Stepping into a bath, the user holds this part, the upright handhold of a clamp-on grab rail. Heights are from the plate that it stands on, which lies 7 mm above the bath's rim.

- The plate has two 8 mm vent holes, 116 mm apart along the rim, one under each point of support.
- A 35 mm square guide lies midway between them and must stay clear.
- A cross grip, 25 mm in diameter, meets it at 158 mm. Its ends are saddled to a 12.5 mm radius, centred 58 mm each side of the middle. The grip is hollow and must vent into this part during coating.
- Top of the hold: 325 to 410 mm.
- Grip diameter 22 to 35 mm; at least 80 mm clear for a hand.
- Loads: 440 N horizontally at the top in any direction, or 1335 N down.
- Steam and soap. 30,000 a year.

The supports and the saddles call for two 25 mm legs, 116 mm apart. One tube bent through 180° gives both and a smooth top, with no joint where the hand goes.

I take S355 tube with a 1.5 mm wall. The top stands 368 mm above the plate. A 440 N pull square to the loop acts 355 mm above the feet and makes 156 N m. Two legs of 614 mm³ each carry that at 127 MPa. The weld toes will see a good deal more and need a test.

The bend's centre-line radius is 58 mm, half the leg spacing. That is 2.3 tube diameters, which a CNC mandrel bender forms without flattening the grip. The legs below it are straight for 297.5 mm, which gives the bender a long clamping length. Between them 91 mm is clear.

A 4 mm hole in the inner side of each leg, at 158 mm, opens into the cross grip. The holes are hidden once the grip is on.

The part in CadQuery (millimetres):

```python
"""Loop."""

import cadquery as cq

TOP_Z = 112  # upper face of the top plate
HEIGHT = 480
TUBE_D = 25
TUBE_WALL = 1.5
LOOP_R = 58
LEG_L = HEIGHT - TOP_Z - TUBE_D / 2 - LOOP_R
CROSSBAR_UP = 158  # above the feet
CROSSBAR_VENT_D = 4

path = (
    cq.Workplane("YZ")
    .moveTo(-LOOP_R, 0)
    .lineTo(-LOOP_R, LEG_L)
    .threePointArc((0, LEG_L + LOOP_R), (LOOP_R, LEG_L))
    .lineTo(LOOP_R, 0)
)
loop = (
    cq.Workplane("XY", origin=(0, -LOOP_R, 0))
    .circle(TUBE_D / 2)
    .circle(TUBE_D / 2 - TUBE_WALL)
    .sweep(path)
)
vent = (
    cq.Workplane("XZ", origin=(0, 0, CROSSBAR_UP))
    .circle(CROSSBAR_VENT_D / 2)
    .extrude(LOOP_R, both=True)
)

result = loop.cut(vent)
```
